A robot lifts sheets with eight suction cups along the outside of a frame of 80 × 80 mm aluminium profile. Each cup needs a mount that also brings it vacuum.

- The mount sits on the profile's outer face. Four M8 screws at ±20 mm from the profile's middle, both ways, run across the profile and also hold the frame's rails together.
- The cup points toward the sheet, at 90° to those screws. Its axis lies 8 mm inside the outer face, and its seat 22 mm beyond the profile's sheet side.
- The cup has an M12 stud 8 mm long with a sealing ring round it, and a base 34 mm across.
- Vacuum arrives from inside the frame through an M10 fitting with a 7 mm thread.
- One cup pulls with up to 600 N, and is pressed onto the stack just as often.
- Eight per frame, 2,400 a year.

At 2,400 a year an extrusion die pays, because one section then gives the whole shape and each holder is a 72 mm slice. I use 6063, which extrudes well.

The section is an L. A 12 mm plate lies on the profile's outer face, and a head 22 mm thick hooks 32 mm back over the sheet side. When the cup is pressed onto a stack, the head bears on the profile and spares the screws. The head is 44 mm deep, so the cup's sealing ring lies on flat metal. The rim of the 34 mm base overhangs the rounded outer edge by 3 mm.

Four counterbored holes take the frame's own screws, so the holder needs none of its own. The M12 thread for the cup and the M10 thread for the fitting meet inside through a 5 mm drilling, so no pipe is needed. The plate has no other holes, because nothing else on the frame would use them: just three more in each holder would be 7,200 idle drillings a year.

At 600 N the pull is 14 mm off the plate's middle, which bends it with less than 10 MPa.

CAD program (build123d, mm):

```python
"""Cup holder."""

import math
from collections import namedtuple
from build123d import *

Holes = namedtuple("Holes", "plane points d depth kind sink fine", defaults=("through", None, None))  # kind: through, blind, ream, ream out (to the bottom), tap, tap through; sink: (d, depth), or (d,) at 90 degrees; fine: the pitch, if not coarse
PITCH = {3: 0.5, 4: 0.7, 5: 0.8, 6: 1, 8: 1.25, 10: 1.5, 12: 1.75, 16: 2, 20: 2.5}  # ISO 261 coarse
CLEAR = {3: 3.4, 4: 4.5, 5: 5.5, 6: 6.6, 8: 9, 10: 11, 12: 13.5, 16: 17.5, 20: 22}  # ISO 273 medium
STOCK = 3  # how far above the face a counterbore's cutter starts
X, Y, Z = Vector(1, 0, 0), Vector(0, 1, 0), Vector(0, 0, 1)


def grid(xs, ys):
    return [(x, y) for x in xs for y in ys]


def both(size):
    return -size, size


def on(origin, normal, x_dir=None):
    return Plane(origin=origin, x_dir=x_dir or (Y if abs(Vector(normal).X) > 0.99 else X), z_dir=normal)


RAIL = 80
SLOT_AT = 20
HOLDER_W, HOLDER_T, HOLDER_HEAD, HOLDER_REACH, CUP_IN = 72, 12, 22, 32, 8
CORES = grid(both(SLOT_AT), both(SLOT_AT))
HOLDER_TOP, HOLDER_PORT = on((0, RAIL / 2 + HOLDER_HEAD, -CUP_IN), Y), on((0, RAIL / 2 + HOLDER_HEAD / 2, -HOLDER_REACH), -Z)
HOLDER_HOLES = [Holes(Plane.XY.offset(HOLDER_T), CORES, CLEAR[8], HOLDER_T, sink=(14, 7)),
                Holes(HOLDER_TOP, [(0, 0)], 12, 9, "tap"), Holes(HOLDER_PORT, [(0, 0)], 10, 9, "tap"), Holes(HOLDER_PORT, [(0, 0)], 5, HOLDER_REACH - CUP_IN, "blind")]


def outline(points):
    """A face through corners (x, y) or (x, y, radius)."""
    corners, edges = [], []
    for before, corner, after in zip([points[-1], *points], points, [*points[1:], points[0]]):
        p = Vector(*corner[:2])
        if len(corner) == 2:
            corners.append((p, None, p))
            continue
        a, b = (Vector(*before[:2]) - p).normalized(), (Vector(*after[:2]) - p).normalized()
        half = math.acos(a.dot(b)) / 2
        leg = corner[2] / math.tan(half)
        corners.append((p + a * leg, p + (a + b).normalized() * (corner[2] / math.sin(half) - corner[2]), p + b * leg))
    for (start, middle, end), following in zip(corners, [*corners[1:], corners[0]]):
        if middle is not None:
            edges.append(Edge.make_three_point_arc(start, middle, end))
        edges.append(Edge.make_line(end, following[0]))
    return Face(Wire(edges))


def prism(plane, points, depth, mode=Mode.ADD):
    extrude(plane * outline(points), amount=depth, dir=plane.z_dir, mode=mode)


def pitch_of(holes):
    return holes.fine or PITCH.get(holes.d, 0)


def core_depth(holes):
    """How deep the drill goes at its full diameter."""
    return holes.depth + {"tap": 2 * pitch_of(holes), "ream": 1}.get(holes.kind, 0)


def core_size(holes):
    return round(holes.d - pitch_of(holes) + 0.01, 1) if "tap" in holes.kind else round(holes.d - 0.25, 1) if holes.kind == "ream" else holes.d


def drill(*groups):
    """Holes with their counterbores and drill points; threads stand at the major diameter."""
    for holes in groups:
        r, core, deep = holes.d / 2, core_size(holes) / 2, core_depth(holes)
        mouth = [(r, 1)]
        if holes.sink:
            wide = holes.sink[0] / 2
            mouth = [(wide, STOCK), (wide, -holes.sink[1]), (r, -holes.sink[1])] if holes.sink[1:] else [(wide, 1), (wide, 0), (r, r - wide)]
        floor = [(0, -deep)] if "through" in holes.kind else [(core, -holes.depth), (core, -deep)] * (core < r) + [(0, -deep - core * math.tan(math.radians(31)))]
        cutter = Solid.revolve(Plane.XZ * outline([(0, mouth[0][1]), *mouth, (r, -holes.depth), *floor]), 360, Axis.Z)
        with Locations(*[holes.plane.location * Pos(*p) for p in holes.points]):
            add(cutter, mode=Mode.SUBTRACT)


HOLDER_SECTION = [(-RAIL / 2, 0), (RAIL / 2, 0), (RAIL / 2, -HOLDER_REACH), (RAIL / 2 + HOLDER_HEAD, -HOLDER_REACH, 2), (RAIL / 2 + HOLDER_HEAD, HOLDER_T, 6), (-RAIL / 2, HOLDER_T, 2)]

with BuildPart() as holder:
    prism(Plane.YZ.offset(-HOLDER_W / 2), HOLDER_SECTION, HOLDER_W)
    drill(*HOLDER_HOLES)

result = holder.part
```
